A robot forearm that carries a circuit board and a belt drive over laboratory benches needs this part as its side wall and as its roof round the elbow, against spills and 70% ethanol at 4 to 40 °C; 200 a year. From the elbow axis, with y towards the wrist and z up from the frame's underside, the frame is rounded to 33 mm radius at y = 0 and 24 mm at y = 217, 27 mm high at the elbow and 16.5 mm beyond y = 100, with a 52 mm disc 4 mm high at the wrist; 3.4 mm holes at (±20, 110) come up through a ledge at z = 10, and a removable lid sends down posts with M3 threads to z = 19.5 above them. The lid's underside follows z = 30 − (y − 30)²/3800 beyond y = 20 and outside a 75.2 mm circle round the elbow, where a 48 mm shaft flange rises from the frame to a 74 mm ring at z = 32.3, and nothing may reach beyond 246 mm from the elbow.

The lid must come off while the elbow stays together, so this part has to hold on without it. At the elbow it has a roof with a 49 mm hole for the flange. A rim round the hole rests on the frame at z = 27, and the 74 mm ring above leaves it less than 1 mm to rise.

Further out, 8 mm posts stand on the ledge and reach z = 19.5. Screws from below pass through them into the lid, and clamp the cover between lid and frame. Ears 2.5 mm thick tie the posts to the walls, 0.5 mm above the frame's lowered part.

I cast it in polyurethane in a soft mould, because a steel one does not pay at 200 a year, and paint it. The walls are about 2 mm at the lower edge and 3 to 4 mm at the lid. Their top follows the lid with a gap of 0.15 mm. At the wrist the lower edge is cut up to z = 4.3, over the frame's disc.

The part in CadQuery (millimetres):

```python
"""Forearm cover. Here y runs away from the wrist, which lies at y = -217."""

from math import asin, cos, degrees, radians, sin
import cadquery as cq

LINK = 217
ELBOW_D = 74
FORE_H, FORE_TOP, LEDGE = 27, 32, 10
SCREW_X, SCREW_Y = 20, -110
LUG_TOP = LEDGE + 9.5


def polar(r, angle):
    return r * cos(radians(angle)), r * sin(radians(angle))


def link(r0, r1, y1, z=0):
    """The outline round a circle at the origin and one at y1."""
    lean = degrees(asin((r0 - r1) / y1))
    (ax, ay), (bx, by), way = polar(r0, lean), polar(r1, lean), y1 / abs(y1)
    return (
        cq.Workplane("XY", origin=(0, 0, z))
        .moveTo(-ax, ay)
        .threePointArc((0, -way * r0), (ax, ay))
        .lineTo(bx, by + y1)
        .threePointArc((bx, y1 + by) if r1 == 0 else (0, y1 + way * r1), (-bx, by + y1))
        .close()
        .val()
    ) if r1 == 0 else (
        cq.Workplane("XY", origin=(0, 0, z))
        .moveTo(-ax, ay)
        .threePointArc((0, -way * r0), (ax, ay))
        .lineTo(bx, by + y1)
        .threePointArc((0, y1 + way * r1), (-bx, by + y1))
        .close()
        .val()
    )


def disc(d, z0, z1, at=((0, 0),)):
    return cq.Workplane("XY", origin=(0, 0, z0)).pushPoints(at).circle(d / 2).extrude(z1 - z0)


def block(x0, x1, y0, y1, z0, z1):
    return cq.Workplane("XY", origin=(x0, y0, z0)).box(x1 - x0, y1 - y0, z1 - z0, centered=False)


def forearm_crown(drop):
    return cq.Workplane("YZ", origin=(-50, -30, FORE_TOP - drop - 1900)).circle(1900).extrude(100)


def forearm_body():
    loft = cq.Solid.makeLoft([link(35.7, 26.3, -LINK), link(37.3, 28.6, -LINK, FORE_TOP + 1)])
    return cq.Workplane(obj=loft).intersect(forearm_crown(0)).faces(">Z").edges().fillet(1.5)


def lid_room(gap):
    """The forearm's top skin, in front of the elbow ring."""
    return (
        block(-45, 45, -260, gap - 20, 10, 40)
        .cut(forearm_crown(2 + gap))
        .cut(disc(ELBOW_D + 1.2 - 2 * gap, 0, 40))
    )


screws = [(-SCREW_X, SCREW_Y), (SCREW_X, SCREW_Y)]

# lugs, screwed between frame and lid
lugs = (
    cq.Workplane("XY", origin=(0, 0, LUG_TOP))
    .pushPoints([(-SCREW_X - 8, SCREW_Y), (SCREW_X + 8, SCREW_Y)])
    .slot2D(24, 8)
    .extrude(-2.5)
)

cavity = (
    cq.Workplane(obj=cq.Solid.makeLoft([link(33.8, 24.6, -LINK), link(33.4, 24.3, -LINK, FORE_TOP + 1)]))
    .intersect(forearm_crown(2))
    .cut(disc(55, FORE_H, 40))  # lies on the frame
    .cut(lugs)
)

result = (
    forearm_body()
    .cut(cavity)
    .union(disc(8, LEDGE, LUG_TOP, screws))
    .cut(disc(3.4, LEDGE - 5, LEDGE + 16, screws))
    .cut(lid_room(0.15))
    .cut(block(-40, 40, -260, 15 - LINK, 0, 4.3))  # bares the frame's nose
    .cut(disc(49, 20, 40))
)
```
